This part takes the last 4:1 reduction in a toy robot's gearbox and carries the drive wheel. Distances run along the shaft from the gearbox's middle plane.
- Driving pinion: 8 teeth, module 0.5, 20°, shift +0.3, full thickness, centre 10 away, from 3.2 to 7.1 inboard.
- Another gear turns beside the shaft from 1.1 to 3.2 inboard, and comes as near as 3.7 to the axis.
- Housing: inner walls 8.0 each way, with 5.6 holes that run out to 10.0.
- Wheel hub seats 10.2 outboard; a sensor disc seats 12.3 inboard.
- Both shaft ends fit standard hobby wheels: 5.4 diameter, two flats 3.7 apart, tips 18.5 each way.
- Wheel load 4.25 N, 27.5 outboard. Stall torque 0.078 N·m; 90 rpm.
- Greased, indoors; 40,000 a year.

Gear and shaft are one acetal moulding, so the stall torque crosses no pressed joint inside the gearbox. The 4:1 ratio gives 32 teeth. The toothed face is 3.2 wide, from 3.8 to 7.0, inside the pinion's length and 0.6 clear of the neighbouring gear.

The shaft steps down along its length. A 6.4 body ends 0.15 short of each housing wall and takes end thrust. Then come 5.4 journals, and shoulders at 10.2 and 12.3 that stop the wheel and the disc. The two-flat ends have slight draft and a 0.3 lead-in.

Bending stress is highest at the outboard shoulder: 4.25 x (27.5 - 10.2) = 74 N·mm. Across the flats the section modulus is about 10 mm³, so the stress is about 7 MPa, low for acetal.

Two core pins meet in the middle and leave a through bore, 1.7 there and 2.1 at the tips. It thins the heavy section, which would otherwise sink as it cools.

The model, in CadQuery:

```python
"""Output gear. The last wheel, in one piece with the two-flat shaft."""

from math import acos, cos, pi, radians, sin, sqrt, tan
import cadquery as cq

BOX_W = 18.8
BOX_FLOOR = 1.4
STAGES = [(9, 18), (10, 20), (8, 24), (8, 32)]
MODULE, PRESSURE_ANGLE, SHIFT, ADDENDUM, DEDENDUM = 0.5, radians(20), 0.3, 0.95, 1.35
BACKLASH, ROOT_ROUND = 0.15, 0.25  # all backlash comes off the wheels; the gaps are round to that height
OUTPUT_LEVELS = (3.8, 7)
END_PLAY = 0.15
SHAFT_D, SHAFT_FLATS, SHAFT_L, SHAFT_CORE_D = 5.4, 3.7, 37, 2  # the TT motor's output shaft
SHAFT_BODY_D, WHEEL_SHOULDER, DISC_SHOULDER = 6.4, 10.2, 12.3
LEAD_IN = 0.3
DRAFT = 0.6
SIDES = (1, -1)


def polar(radius, angle):
    return radius * cos(angle), radius * sin(angle)


def drafted(diameter, start, end, angle=1.0):
    """A boss or a core pin along z, which has its diameter at its free end and widens toward start."""
    length = abs(end - start)
    wide = diameter / 2 + length * tan(radians(angle))
    return cq.Solid.makeCone(
        wide, diameter / 2, length, pnt=cq.Vector(0, 0, start), dir=cq.Vector(0, 0, end - start)
    )


def two_flats(diameter, flats, z=0.0):
    r, y = diameter / 2, flats / 2
    x = sqrt(r**2 - y**2)
    return (
        cq.Workplane("XY", origin=(0, 0, z))
        .moveTo(x, -y)
        .threePointArc((r, 0), (x, y))
        .lineTo(-x, y)
        .threePointArc((-r, 0), (-x, -y))
        .close()
        .val()
    )


FLOOR_Z = BOX_W / 2 - BOX_FLOOR


def tooth_half_angle(teeth, shift, radius):
    """Half the angle that an involute tooth fills at that radius; the wheels, whose shift is negative, are thinned."""
    pitch_r = MODULE * teeth / 2
    thickness = MODULE * (pi / 2 + 2 * shift * tan(PRESSURE_ANGLE)) - (BACKLASH if shift < 0 else 0)
    slope = acos(min(pitch_r * cos(PRESSURE_ANGLE) / radius, 1))
    return thickness / (2 * pitch_r) + tan(PRESSURE_ANGLE) - PRESSURE_ANGLE - tan(slope) + slope


def gear_outline(teeth, shift, z):
    """Involute teeth with round roots, the first one on +x."""
    pitch_r = MODULE * teeth / 2
    root, tip = pitch_r - MODULE * (DEDENDUM - shift), pitch_r + MODULE * (ADDENDUM + shift)
    heel = root + ROOT_ROUND
    foot = max(pitch_r * cos(PRESSURE_ANGLE), heel + 0.05)
    radii = (heel, foot, (foot + tip) / 2, tip)
    gear = cq.Workplane("XY", origin=(0, 0, z)).moveTo(*polar(heel, -tooth_half_angle(teeth, shift, heel)))
    for k in range(teeth):
        middle = 2 * pi * k / teeth
        rising, falling, following = (
            [polar(r, angle + way * tooth_half_angle(teeth, shift, r)) for r in radii]
            for angle, way in ((middle, -1), (middle, 1), (middle + 2 * pi / teeth, -1))
        )
        gear = (
            gear.lineTo(*rising[1])
            .threePointArc(rising[2], rising[3])
            .lineTo(*falling[3])
            .threePointArc(falling[2], falling[1])
            .lineTo(*falling[0])
            .threePointArc(polar(root, middle + pi / teeth), following[0])
        )
    return gear.close()


bottom, top = OUTPUT_LEVELS
thrust = FLOOR_Z - END_PLAY
gear = gear_outline(STAGES[3][1], -SHIFT, bottom).extrude(top - bottom)
for way, face, shoulder in ((-1, bottom, WHEEL_SHOULDER), (1, top, DISC_SHOULDER)):
    gear = gear.union(drafted(SHAFT_BODY_D, face, way * thrust, DRAFT))
    gear = gear.union(drafted(SHAFT_D, way * thrust, way * shoulder, DRAFT))
    # The two-flat end has draft and a lead-in
    slim = 2 * (SHAFT_L / 2 - LEAD_IN - shoulder) * tan(radians(DRAFT))
    sections = ((0, shoulder), (slim, SHAFT_L / 2 - LEAD_IN), (slim + 2 * LEAD_IN, SHAFT_L / 2))
    gear = gear.union(
        cq.Solid.makeLoft([two_flats(SHAFT_D - less, SHAFT_FLATS - less, way * z) for less, z in sections], True)
    )
for way in SIDES:
    gear = gear.cut(drafted(SHAFT_CORE_D - 0.3, way * SHAFT_L / 2, 0, DRAFT))

result = gear
```
